The flight battery of our flapping-wing aircraft is a soft pouch cell, 30 × 17 × 6 mm and 4.7 g. It needs a seat on the right of the nose, where it shakes at 15 Hz and is changed by hand after each flight.

Datum: rear face of the middle nose plate, on the centre plane, at the upper axle's height. The next plate is 13.5 mm aft and 0.8 mm thick. Both plates' legs are 5 mm wide.

Supports between the plates are the upper axle, 2.95 mm across for 5.5 mm and then a 2 mm tube, and the lower axle, 15.75 mm below, 2.95 mm throughout.

The cell stands upright, 17 mm fore and aft, with its centre 9.5 mm aft and 16.95 mm down. Its two leads, 1.3 mm thick, leave at the top, 5.7 mm aft of its centre. A strap 5 mm wide and 0.5 mm thick goes round its middle and behind the seat. The pouch must never touch a plate's edge. Ten a year.

A pouch cell must be located without being pinched or cut. I give it a shallow tray of powder-printed PA12: a recess of 17.4 × 30.4 mm, a 0.8 mm floor and a 3 mm rim on all four sides. The strap only has to hold the cell in.

The floor passes 0.2 mm outside the second plate's leg and shields the pouch from it. Its lightening window stops 1.8 mm short of both plates, so no metal edge faces the cell.

Two 0.8 mm ribs reach inward, one at each plate, with bosses that thread onto the axles and the tube. Each has room for adhesive, 0.25 mm on the axles and 0.2 mm on the tube. Most bosses are 2.5 mm long; the lower rear one is only 0.8 mm, because the strap passes just ahead of it.

The top rim has a notch for the leads. The rear rim has one 15 mm high, so that a finger can lift the cell out.

The model, in OpenSCAD:

```openscad
/* Battery tray. Walls stop the cell on all four sides. Its ribs are threaded on the axles and the tube between the middle plate, at z = 0, and the rear plate.

x runs to the right, y up and z aft. Heights count from the wing pivots, so y = 0 lies 32.05 mm above the upper axle.
*/

$fn = 96;
eps = 0.01;

ROD_CENTRES = 45;
MID_STROKE_Z = -2.8;  // middle of the wing drive's stroke, from the height of the wing pivots
CRANK_Z = MID_STROKE_Z - ROD_CENTRES;
END_PLAY = 0.1;
PRINT_GAP = 0.2;
PRINT_WALL = 0.8;
MODULE = 0.5;
PINION_TEETH = 9;
CRANK_TEETH = 54;
COMPOUND_Z = CRANK_Z + MODULE * (PINION_TEETH + CRANK_TEETH) / 2;
FRONT_T = 1;
MIDDLE_T = 1.5;
FRONT_BAY = 18.9;
REAR_BAY = 13.5;
MIDDLE_X = FRONT_T + FRONT_BAY;
MIDDLE_BACK = MIDDLE_X + MIDDLE_T;
LEG_W = 5;
INSIDE_R = 1.2;
BOOM_D = 2;
AXLE_D = 3;

// upright on the right of the nose, for balance
CELL_L = 30;
CELL_W = 17;
CELL_T = 6;
CELL_Z = -49;

TRAY_Y = LEG_W / 2 + PRINT_GAP;
TRAY_RIM = 3;
TRAY_LEDGE = 1.8;
TRAY_RIB_T = 0.8;
TRAY_BOSS_L = 2.5;
CELL_X = MIDDLE_BACK + PRINT_WALL + PRINT_GAP + CELL_W / 2;
CELL_Y = TRAY_Y + PRINT_WALL;
POWER_WIRE = 1.3;
AXLE_HOLES = [[0, COMPOUND_Z], [0, CRANK_Z]];

room_l = CELL_L + 2 * PRINT_GAP;
room_w = CELL_W + 2 * PRINT_GAP;
middle = CELL_X - MIDDLE_BACK;
top = CELL_Z + room_l / 2;

// z, way, [upper, lower] shafts, lengths of their bosses
ribs = [
    [0, 1, [AXLE_D, AXLE_D], [TRAY_BOSS_L, TRAY_BOSS_L]],
    [REAR_BAY - END_PLAY, -1, [BOOM_D, AXLE_D], [TRAY_BOSS_L, TRAY_RIB_T]]  // the strap passes ahead of the short boss
];

module rounded_rectangle(w, l, r) {
    offset(r = r) square([w - 2 * r, l - 2 * r], center = true);
}

// Extrudes a profile drawn in (z, y) to the right, from x.
module extrude_right(x, length) {
    translate([x, 0, 0])
        rotate([0, -90, 0])
            mirror([0, 0, 1])
                linear_extrude(length) children();
}

module cell_box() {
    difference() {
        extrude_right(TRAY_Y, PRINT_WALL + TRAY_RIM)
            difference() {
                translate([middle, CELL_Z])
                    rounded_rectangle(room_w + 2 * PRINT_WALL, room_l + 2 * PRINT_WALL, INSIDE_R);
                // the floor's window ends short of both plates, so that the pouch faces no metal edge
                translate([REAR_BAY / 2, CELL_Z])
                    rounded_rectangle(REAR_BAY - 2 * TRAY_LEDGE, CELL_L - 2 * TRAY_LEDGE, 2);
            }
        extrude_right(CELL_Y, TRAY_RIM + eps) {
            translate([middle, CELL_Z])
                rounded_rectangle(room_w, room_l, INSIDE_R - PRINT_WALL);
            translate([middle + CELL_W / 2, CELL_Z])
                square([CELL_T, CELL_L / 2], center = true);  // for a finger
            translate([middle + CELL_W / 3, top])
                square([3 * POWER_WIRE, CELL_T], center = true);  // for the leads
        }
    }
}

module rib(shafts, bosses) {
    upper = shafts[0];
    lower = shafts[1];
    difference() {
        union() {
            linear_extrude(TRAY_RIB_T)
                polygon([
                    [0, CRANK_Z - lower / 2],
                    [CELL_Y, CRANK_Z - 2 * lower],
                    [CELL_Y, top],
                    [0, COMPOUND_Z + upper / 2]
                ]);
            for (i = [0, 1])
                translate(AXLE_HOLES[i])
                    cylinder(r = (shafts[i] + PRINT_GAP) / 2 + PRINT_WALL, h = bosses[i]);
        }
        for (i = [0, 1])
            translate([AXLE_HOLES[i][0], AXLE_HOLES[i][1], -eps])
                cylinder(r = (shafts[i] + PRINT_GAP) / 2, h = bosses[i] + 2 * eps);
    }
}

union() {
    cell_box();
    for (r = ribs)
        translate([0, 0, r[0]])
            mirror([0, 0, r[1] < 0 ? 1 : 0])
                rib(r[2], r[3]);
}
```
